- Soft end of a warehouse robot, front and rear, which passes a touch on to a safety switch inside it.
- Datum: the robot's centre, at floor level.
- It sits on the frame's end wall. In plan this is 600 mm wide and reaches 450 mm from the centre, bowed at a radius of 655 with 95 mm corners. From 286 mm off the centre inward, the frame widens to 648 mm.
- Safety edge: a strip about 18 mm deep and 20 high that follows the bow, from 30 to 50 mm above the floor. It has a rigid rail behind and a hollow profile in front, and switches after 3 mm.
- Three M5 screws come through the wall into the rail at x −130, 0 and 130, 42 mm up. The switch's lead passes at x 20.
- Covers begin 56 mm above the floor; steps are up to 5 mm.
- 6,000 a year, for knocks, dust and cleaning water.

A touch anywhere on the end has to reach the switch, so the bumper is a soft skin over the whole strip. EPDM stands knocks and cleaning water, and is pressed to shape from a weighed charge.

The section is 25 mm deep: a 4 mm front, an 18 mm channel and a 3 mm back. Outside, three rounded beads run round the bow. Between them the front thins to 2.5 mm and yields more easily.

The channel is open below, so the safety edge is pushed in from underneath. The back wall has slots that also run out at the bottom, for the three screws and the lead. Once the screws are tight, the back is clamped between frame and rail and needs no fixing of its own.

The bumper stands from 27 to 55.5 mm above the floor, clear of steps and just under the covers. Its ends close the channel with 4 mm walls.

The model, in CadQuery:

```python
"""Bumper."""

import math
import cadquery as cq

DRAFT = 2  # gravity die castings
GAP = 0.5
SKIRT_Z = 56
BUMPER = (325, 475, 680, 120)
BUMPER_DEPTH = 25
BUMPER_Z = (27, 36.5, 46, 55.5)  # its three beads
BUMPER_END = 286
BUMPER_CHANNEL = (4, 22, 50.5)  # the two insets and the top of the safety edge's channel
BUMPER_SCREWS, BUMPER_LEAD, BUMPER_SCREW_Z = (-130, 0, 130), 20, 42
CLEARANCE = 25
FLOOR_Z = 32
RIM = 7  # the frames' wall, at the floor


def plan(outline, inset=0, z=0):
    """The body's outline from above: straight sides, bowed ends and round corners."""
    half, nose, bow, corner = (size - inset for size in outline)
    rise = math.sqrt((bow - corner) ** 2 - (half - corner) ** 2)
    side, grow = nose - bow + rise, bow / (bow - corner)
    x, y = (half - corner) * grow, nose - bow + rise * grow
    return (
        cq.Workplane("XY", origin=(0, 0, z))
        .moveTo(half, -side)
        .lineTo(half, side)
        .tangentArcPoint((x, y), relative=False)
        .threePointArc((0, nose), (-x, y))
        .tangentArcPoint((-half, side), relative=False)
        .lineTo(-half, -side)
        .tangentArcPoint((-x, -y), relative=False)
        .threePointArc((0, -nose), (x, -y))
        .tangentArcPoint((half, -side), relative=False)
        .close()
    )


def behind(y):
    """A block that takes away all that lies behind a bumper's end."""
    return cq.Workplane("XY", origin=(0, y, -1)).box(800, 900, 101, centered=(True, False, False))


def on_bow(at, nose, bow):
    """The plane that touches a bowed front at x and z; its normal points out."""
    lean = math.asin(at[0] / bow)
    return cq.Plane(
        origin=(at[0], bow * (1 - math.cos(lean)) - nose, at[1]),
        xDir=(math.cos(lean), math.sin(lean), 0),
        normal=(math.sin(lean), -math.cos(lean), 0),
    )


def bumper_seat():
    """The body of the frames' wall, on which the bumpers sit."""
    low = plan(BUMPER, BUMPER_DEPTH - GAP, CLEARANCE).val()
    high = plan(BUMPER, BUMPER_DEPTH + GAP, SKIRT_Z).val()
    return cq.Workplane(obj=cq.Solid.makeLoft([low, high], True))


def through_rim(x):
    """Where a bumper screw or lead enters the front wall from inside, square to its draft; z points inward."""
    inset = BUMPER_DEPTH + RIM - GAP - (BUMPER_SCREW_Z - FLOOR_Z) * math.tan(math.radians(DRAFT))
    plane = on_bow((x, BUMPER_SCREW_Z), BUMPER[1] - inset, BUMPER[2] - inset)
    return cq.Location(plane) * cq.Location((0, 0, 0), (1, 0, 0), 180 + DRAFT)


def bumper_outside():
    low, high = BUMPER_Z[0] + 4, BUMPER_Z[-1] - 6
    outside = plan(BUMPER, 1.5, low).extrude(high - low)
    for low, high in zip(BUMPER_Z, BUMPER_Z[1:]):
        bead = plan(BUMPER, z=low).extrude(high - low)
        bead = bead.faces(">Z").edges().fillet(5.5 if high == BUMPER_Z[-1] else 3)
        bead = bead.faces("<Z").edges().fillet(4 if low == BUMPER_Z[0] else 3)
        outside = outside.union(bead)
    outside = outside.cut(behind(-BUMPER_END)).cut(bumper_seat())

    slot = cq.Workplane("XY", origin=(0, 15, -5)).slot2D(30 + 6.5, 6.5, 90).extrude(-6)
    for x in (*BUMPER_SCREWS, BUMPER_LEAD):
        outside = outside.cut(cq.Workplane(obj=slot.val().moved(through_rim(x))))
    return outside


def bumper_band(outer, inner, low, top):
    """A band inside the bumper, between two insets and two heights."""
    return (
        plan(BUMPER, outer, low)
        .extrude(top - low)
        .cut(plan(BUMPER, inner, low).extrude(top - low))
        .cut(behind(-BUMPER_END - 4))
    )


outer, inner, top = BUMPER_CHANNEL
result = bumper_outside().cut(bumper_band(outer, inner, 0, top))
```
